This block carries a rod lock on the front of an air cylinder. Heights count from the cylinder's cover; x and y from the rod's axis.

- Cover: pilot 39.9 mm across, 4 high, then a 32 mm nose up to 25.
- Rod: 20 mm, right through.
- Lock: a round cartridge, 35.92 mm across, lying along y at height 56.5. It must float. Its flange, at y = 28 to 32.2, passes on 1,400 N along the rod.
- Front plate: at height 85, with a 46.96 mm spigot 8 long. Four M4 screws at x ±11, y ±26.5 enter 7.1 mm.
- Four M8 screws on a 46.5 mm square; their 13 mm heads bear at height 65.5.
- Position switches, 6.2 mm round, slide past lengthwise at x ±28, y ±12.
- An M5 vent filter: the lock breathes up to 7 cm³ each time.

Section available: 75 x 100 mm. Dusty plant, -10 to 60 °C. 6,000 a year.

Four switches must slide past the whole length of the block. An extruded 6061-T6 section, 65 mm square, brings the four flutes with it, and 6,000 a year pays for the die. The flutes clear a switch by about 0.3 mm. The bar is sawn to 85 mm, milled from both ends, cross bored and anodised.

The cross bore is 36 mm, so the cartridge floats by 0.08 mm. It cannot grow much. The wall to the 8.4 mm screw holes is 23.25 - 4.2 - 18 = 1.05 mm, and 0.8 mm remains at the edge of the head seats. The flange presses on the bore with 1,400 / (36 x 4.2) = 9.3 MPa.

A 40 mm recess locates on the pilot. It is 26 mm deep, 1 mm more than the nose needs. The plate's 47 mm register is 8.3 mm deep, so the plate seats on the end face and not on its spigot.

The M5 vent enters the 22 mm rod passage at height 32, between recess and cross bore.

CAD program (CadQuery, mm):

```python
"""Lock housing."""

import cadquery as cq

SQUARE = 65
BOLT_SQUARE = 46.5
PILOT = 40
HALF = SQUARE / 2
EDGE = 0.3
CORNER_R, RIB_HALF, FLUTE_EDGE = 8, 9.3, 17
FLUTE_FLOOR, FLUTE_FROM, FLUTE_TO, FLUTE_R = 24.5, 8, 14.9, 3.3  # clears a 6.2 mm switch all round
COVER_L = 31
HEAD_HOLE, SCREW_HOLE, SCREW_SEAT = 13.5, 8.4, 6.5
HOUSING_L = 85
PLATE_T = 5
CAP_Z = 56.5
RECESS_L, HOUSING_HOLE, REGISTER_D, REGISTER_L = 26, 22, 47, 8
PLATE_SCREWS = [(x, y) for x in (-11, 11) for y in (-26.5, 26.5)]
PLATE_THREAD = 4
PLATE_TAP, PLATE_CORE, PLATE_CORE_L = 8.5, 3.3, 10.5
VENT_Z = 32
AIR_THREAD = 5
AIR_CORE = 4.2
VENT_TAP = 7
REGISTER_DEPTH = REGISTER_L + 0.3
CROSS_BORE = 36
LOCK_SEAT = COVER_L - SCREW_SEAT - PLATE_T
CORNERS = [(x * BOLT_SQUARE / 2, y * BOLT_SQUARE / 2) for x, y in ((1, 1), (-1, 1), (-1, -1), (1, -1))]


def body_outline():
    """Rounded square with two flutes in each x side, along which the switches slide."""
    flute = [(HALF, RIB_HALF, 1.5), (FLUTE_FLOOR, FLUTE_FROM, FLUTE_R), (FLUTE_FLOOR, FLUTE_TO, FLUTE_R), (HALF, FLUTE_EDGE, 5.5)]
    side = [(HALF, -HALF, CORNER_R), *[(x, -y, r) for x, y, r in flute[::-1]], *flute, (HALF, HALF, CORNER_R)]
    corners = side + [(-x, y, r) for x, y, r in side[::-1]]
    points = [(x, y) for x, y, r in corners]
    outline = cq.Sketch().polygon(points + points[:1])
    for x, y, r in corners:
        outline = outline.vertices(cq.selectors.NearestToPointSelector((x, y, 0))).fillet(r).reset()
    return outline


housing = (
    cq.Workplane("XY")
    .placeSketch(body_outline())
    .extrude(HOUSING_L)
    .faces("<Z or >Z")
    .edges()
    .chamfer(EDGE)
)
housing = housing.copyWorkplane(cq.Workplane("XY")).circle(PILOT / 2).cutBlind(RECESS_L)
housing = (
    housing.copyWorkplane(cq.Workplane("XY", origin=(0, 0, HOUSING_L)))
    .pushPoints([(0, 0)])
    .cboreHole(HOUSING_HOLE, REGISTER_D, REGISTER_DEPTH)
    .pushPoints(CORNERS)
    .cboreHole(SCREW_HOLE, HEAD_HOLE, LOCK_SEAT)
    .pushPoints(PLATE_SCREWS)
    .cboreHole(PLATE_CORE, PLATE_THREAD, PLATE_TAP, PLATE_CORE_L)
)
housing = (
    housing.copyWorkplane(cq.Workplane("XZ", origin=(0, -HALF, 0)))
    .pushPoints([(0, CAP_Z)])
    .hole(CROSS_BORE)
)
housing = (
    housing.copyWorkplane(cq.Workplane("ZX", origin=(0, HALF, 0)))
    .pushPoints([(VENT_Z, 0)])
    .cboreHole(AIR_CORE, AIR_THREAD, VENT_TAP, HALF)
)

result = housing
```
